- Post on a swinging crank that holds one end of a balance spring.
- The crank is a 5 mm steel plate with a 5.5 mm hole at the post's place. Datum: the plate's face on the spring's side.
- The spring has 1.8 mm wire and a hook at its end. Its centre line runs 12 mm from the datum, parallel to the plate.
- It pulls with up to 71 N, square to the post.
- The crank swings through about 90 degrees and back for every two pages scanned, so the hook turns on the post all day. It must neither wander nor wear through.
- 50 mm is free above the plate.
- One per machine, 60 a year.

The hook needs a groove to stay in line and a smooth surface to turn on. I turn the post from bright 303 stainless bar, 10 mm across, which cuts well and needs no coating that the wire would rub off. It is softer than the wire, so its wear is to be tested.

The groove is 2 mm wide for the 1.8 mm wire, 1 mm deep and centred 12 mm above the foot. Another 5 mm of full diameter keeps the hook from jumping off, which makes the post 18 mm long.

The foot has an M5 thread 10 mm deep, so one screw through the crank's hole holds it and the wide shoulder sits flat on the plate. At the foot the spring bends it with 71 N × 12 mm = 0.85 N m. Even with the thread bored out, that is only about 9 MPa.

CAD program (build123d, mm):

```python
"""Crank pin."""

from build123d import *

DOWN = (0, 0, -1)
PITCH = {2.5: 0.45, 3: 0.5, 4: 0.7, 5: 0.8, 6: 1, 8: 1.25, 10: 1.5}
BALANCE_Y = 416
BALANCE_T = 5
SPRING_Y = 433
PIN_D = 10
POST_THREAD = 10


def spot(x, y, z, way):
    """The place of a screw: the middle of the face that its head bears on, and the way that its head looks."""
    return Location(Plane((x, y, z), z_dir=way))


def outline(corners):
    """A polygon; a third number at a corner is its radius."""
    face = Face(Wire.make_polygon([c[:2] for c in corners]))
    for c in corners:
        if len(c) > 2 and c[2]:
            face = face.fillet_2d(c[2], [face.vertices().sort_by_distance(c[:2])[0]])
    return face


def boss(d, z0, z1, places=(Location(),), mode=Mode.ADD):
    add([Solid.make_cylinder(d / 2, z1 - z0, Plane((0, 0, z0))).moved(p) for p in places], mode=mode)


def drill(places, d, depth):
    """Holes from each place down into the work."""
    boss(d, -depth, 0, places, Mode.SUBTRACT)


def tap(places, d, depth):
    """Blind threads, with the tap drill's run-out under them."""
    drill(places, d, depth)
    drill(places, round(d - PITCH[d], 1), depth + 3 * PITCH[d])


def turned(*profile):
    """A solid of revolution about z through (diameter, z) corners."""
    revolve(Plane.XZ * outline([(d / 2, z) for d, z in profile]), Axis.Z)


groove = SPRING_Y - BALANCE_Y - BALANCE_T

with BuildPart() as post:
    turned((0, 0), (PIN_D - 1, 0), (PIN_D, 0.5), (PIN_D, groove - 1), (PIN_D - 2, groove - 1), (PIN_D - 2, groove + 1), (PIN_D, groove + 1), (PIN_D, groove + 5.5), (PIN_D - 1, groove + 6), (0, groove + 6))
    tap([spot(0, 0, 0, DOWN)], 5, POST_THREAD)

result = post.part
```
